An air cylinder's piston needs a soft stop at each end, so 8,000 rings a year. The ring sits on a flat metal seat of 28 mm diameter; measure up from that seat.

In the middle stands a metal nose: a 20 mm neck 1 mm high, then a 21 mm head up to 1.8 mm. The ring must hold on to it without glue or screws. The piston's flat face comes to rest at 3 mm.

Each stop absorbs 0.4 J while air at 10 bar still pushes with 804 N, and the piston must not strike the nose. Air enters from outside the ring, in a 32 mm bore. The piston has to start with its full force, even when it rests on the ring. Range: -20 to 80 °C, with a trace of grease.

A resting piston would seal against a plain ring. The air would then reach only the 188 mm² outside its 28 mm edge and push with 113 N at 6 bar, where the whole face gives 482 N. Four notches, 2.5 mm wide and 0.8 mm deep, let it across.

The ring is injection moulded in TPU of 95 Shore A, gated at its rim. A 1 mm lip with a 20 mm hole stretches 5% over the head and closes round the neck. Above it the bore is 21.2 mm, clear of the head.

The face stands 1.2 mm above the nose. The blow should press it in by about 0.9 mm, an estimate to be tested, with a peak near 2 × (0.4/0.0009 + 804) = 2.5 kN. Over some 220 mm² of face that is about 11 MPa. The outer wall has 1 degree of draft, the inner wall above the lip 1.5 degrees.

CAD program (CadQuery, mm):

```python
"""Cushion ring."""

import math
import cadquery as cq

DRAFT = 1
NOSE_NECK = 20
NOSE_NECK_L = 1
CUSHION_OD, CUSHION_T, CUSHION_BORE = 28, 3, 21.2
CUSHION_NOTCHES, CUSHION_NOTCH_W, CUSHION_NOTCH_DEPTH = 4, 2.5, 0.8  # let air at the whole piston face


def section(*points):
    """Half section of a round shape about z, from (diameter, z) points."""
    return cq.Workplane("XZ").polyline([(d / 2, z) for d, z in points]).close()


taper = CUSHION_T * math.tan(math.radians(DRAFT))
ring = section(
    (NOSE_NECK, 0),
    (CUSHION_OD, 0),
    (CUSHION_OD - 2 * taper, CUSHION_T),
    (CUSHION_BORE + 2 * taper, CUSHION_T),
    (CUSHION_BORE, NOSE_NECK_L),
    (NOSE_NECK, NOSE_NECK_L),
).revolve(360, (0, 0, 0), (0, 1, 0))

notches = (
    cq.Workplane("XY", origin=(0, 0, CUSHION_T))
    .polarArray(CUSHION_BORE / 2, 0, 360, CUSHION_NOTCHES)
    .rect(CUSHION_OD / 2, CUSHION_NOTCH_W)
    .extrude(-CUSHION_NOTCH_DEPTH)
)

result = ring.cut(notches)
```
